A rover tilts its laser scanner from 45° forward to 70° back, and this part carries the scanner between servo and bearing. All sizes are from the tilt axis. On one side is a servo horn with four M2.5 screws on a 15 mm circle, at 45°; on the other, 57 mm away, the end of an 8 mm bearing sleeve with an M3 screw on the axis. The scanner has a 50 mm square base with two M3 threads, 40 mm apart across the axis and 7 mm deep. It weighs 130 g, sheds 4 W through its base, and its window starts 35 mm above it. A fixed plate edge lies 25 mm ahead of the axis and 29 mm below. The servo can stall at 2 N m. Five a year.

Heat and stiffness both point to aluminium, and at five a year the cradle is milled from one block of 6061, so no joint within it can shift the scanner's aim.

Two 3 mm cheeks fill the 57 mm between horn and sleeve and leave 51 mm for the scanner. They taper from 32 to 20 mm and end 11 mm above the axis. The seat lies 12 mm below the axis, so the window starts at 23 mm and sees over them.

The base is 9 mm deep, with three grooves that leave a 3 mm floor and ribs to shed the 4 W. The scanner's screws sit in the middle groove; M3 x 8 reaches 5 mm into its threads.

The lowest corner swings at √(27² + 21²) = 34 mm, and the plate's edge is 38 mm away. At stall each horn screw sees 2/(4 x 0.0075) = 67 N.

The model, in build123d:

```python
"""Cradle."""

import math
from build123d import *

CLEAR = {2.5: 2.9, 3: 3.4, 4: 4.5, 5: 5.5, 6: 6.6, 8: 9}


def polar(radius, angle, centre=(0, 0)):
    return (centre[0] + radius * math.cos(math.radians(angle)), centre[1] + radius * math.sin(math.radians(angle)))


def circle_of(diameter, count, start=0):
    return [polar(diameter / 2, start + k * 360 / count) for k in range(count)]


SCANNER_SEAT = -12
SCANNER_HOLES = [(-20, 0), (20, 0)]
CRADLE_W, CRADLE_L, CRADLE_BASE, CRADLE_CHEEK, CRADLE_FLOOR, HORN_HOLES = 57, 54, 9, 3, 3, circle_of(15, 4, 45)


def outline(corners):
    """A face through (x, y) corners; a third number rounds that corner."""
    with BuildSketch(mode=Mode.PRIVATE) as face:
        points = [p[:2] for p in corners]
        turning = sum(a[0] * b[1] - a[1] * b[0] for a, b in zip(points, points[1:] + points[:1]))
        Polygon(*(points if turning > 0 else points[::-1]), align=None)
        for x, y, radius in (p for p in corners if len(p) > 2):
            fillet(face.vertices().sort_by_distance((x, y, 0))[0], radius)
    return face.sketch


def level(z, up=1):
    """A plane at height z that looks up or down."""
    return Plane((0, 0, z), (up, 0, 0), (0, 0, up))


def holes(face, points, diameter, depth):
    """Holes into the piece being built, from a plane on its surface."""
    with Locations(*[face.location * Pos(*p) for p in points]):
        Cylinder(diameter / 2, depth, align=HANGING, mode=Mode.SUBTRACT)


STANDING, HANGING = (Align.CENTER, Align.CENTER, Align.MIN), (Align.CENTER, Align.CENTER, Align.MAX)
MIDDLE = [(0, 0)]

bottom = SCANNER_SEAT - CRADLE_BASE
with BuildPart() as cradle:
    with BuildSketch(Plane.XZ):
        half = [(CRADLE_L / 2, bottom), (CRADLE_L / 2, SCANNER_SEAT), (16, SCANNER_SEAT, 4), (10, 11, 7)]
        add(outline(half + [(-x, *rest) for x, *rest in half[::-1]]))
    extrude(amount=CRADLE_W / 2, both=True)
    with Locations((0, 0, SCANNER_SEAT)):
        Box(CRADLE_L, CRADLE_W - 2 * CRADLE_CHEEK, CRADLE_L, align=STANDING, mode=Mode.SUBTRACT)
    with Locations(*[(0, y, bottom) for y in (-17, 0, 17)]):  # grooves between the cooling ribs
        Box(CRADLE_L, 12, CRADLE_BASE - CRADLE_FLOOR, align=STANDING, mode=Mode.SUBTRACT)
    holes(level(SCANNER_SEAT), SCANNER_HOLES, CLEAR[3], CRADLE_BASE)
    holes(Plane.XZ.offset(CRADLE_W / 2), MIDDLE, 3, CRADLE_CHEEK)
    holes(Plane.ZX.offset(CRADLE_W / 2), HORN_HOLES, 2.5, CRADLE_CHEEK)

result = cradle.part
```
